Seal between a motor's terminal box and the flat top of its frame. Datum: frame top at the box's centre; y toward the shaft end, z up.

- The box's foot is 45 square with 4 mm corners and walls 3 thick. It stands 0.8 clear of the frame.
- A window in the frame, 36 × 8 with round ends, is centred at y −14.5; the frame is 5 thick there at mid-width.
- Three leads of 2.4 diameter rise through it at x −13, 0 and 13, y −15.5, and must not chafe.
- An earth lug on bare metal needs x 8 to 19, y −9 to 11 free.
- A steel key, 5 × 16, whose seat can open slightly, lies just below the surface at x 0, y 2.5 to 18.5. It must not climb out.
- Hosed with water; warm frame.
- 10,000 a year.

One NBR moulding does three jobs here: sealing, lining the window and covering the key. A die-cut sheet could not line the window.

The sheet is 1.1 thick in a gap of 0.8, a squeeze of 27%. Its outline follows the box's foot. Instead of a plain frame it stays closed over most of the box, so the rubber lies over the key and shuts it in its seat. The only large opening, 11.5 × 28.75, is round the earth lug, and it leaves a rim of 3.25 under the box wall.

Below the sheet a bush of 36 × 8 fills the window, 5.5 deep, so it lines the full 5 mm of metal in the middle. It tapers by 3 degrees, which helps it out of the mould and into the window. Three holes of 2.4 fit the leads and hold them off the metal edges.

The model, in build123d:

```python
"""Box gasket. With a bush that lines the frame's window and fits round the phase leads. It is open only round the earth lug, and shuts the stator's key in its seat"""

from build123d import *

CORE_DRAFT = 3
WINDOW_STATION, WINDOW_WIDTH, WINDOW_LENGTH = 127, 8, 36
EARTH_X = 13.5
STACK = 80
STACK_STATION = 32
STACK_END = STACK_STATION + STACK
GUIDE_HEIGHT = 12
RING_BOARD = 2
RING_BOARD_STATION = STACK_END + GUIDE_HEIGHT
TERMINALS = [(13, 41), (0, 41), (-13, 41)]  # U, V, W
LEAD, LEAD_RISE = 2.4, 2
LEAD_STATION = RING_BOARD_STATION + RING_BOARD + LEAD_RISE
BOX_STATION = 112.5
BOX_FOOT = 45
BOX_CORNER = 3
BOX_WALL = 3
GASKET = 1.1
BUSH = 5.5

opening, window = BOX_FOOT - 2 * BOX_WALL - 0.5, BOX_STATION - WINDOW_STATION
with BuildPart() as gasket:
    with BuildSketch():
        RectangleRounded(BOX_FOOT, BOX_FOOT, BOX_CORNER + 1)
        with Locations((EARTH_X, opening / 2)):
            RectangleRounded(opening - 2 * EARTH_X, opening / 2 - window - WINDOW_WIDTH / 2 - 1, BOX_CORNER, align=(Align.CENTER, Align.MAX), mode=Mode.SUBTRACT)
    extrude(amount=GASKET)
    with BuildSketch():
        with Locations((0, window)):
            SlotOverall(WINDOW_LENGTH, WINDOW_WIDTH)
    extrude(amount=-BUSH, taper=CORE_DRAFT)
    with Locations(*[(x, BOX_STATION - LEAD_STATION) for x, _ in TERMINALS]):
        Hole(LEAD / 2)

result = gasket.part
```
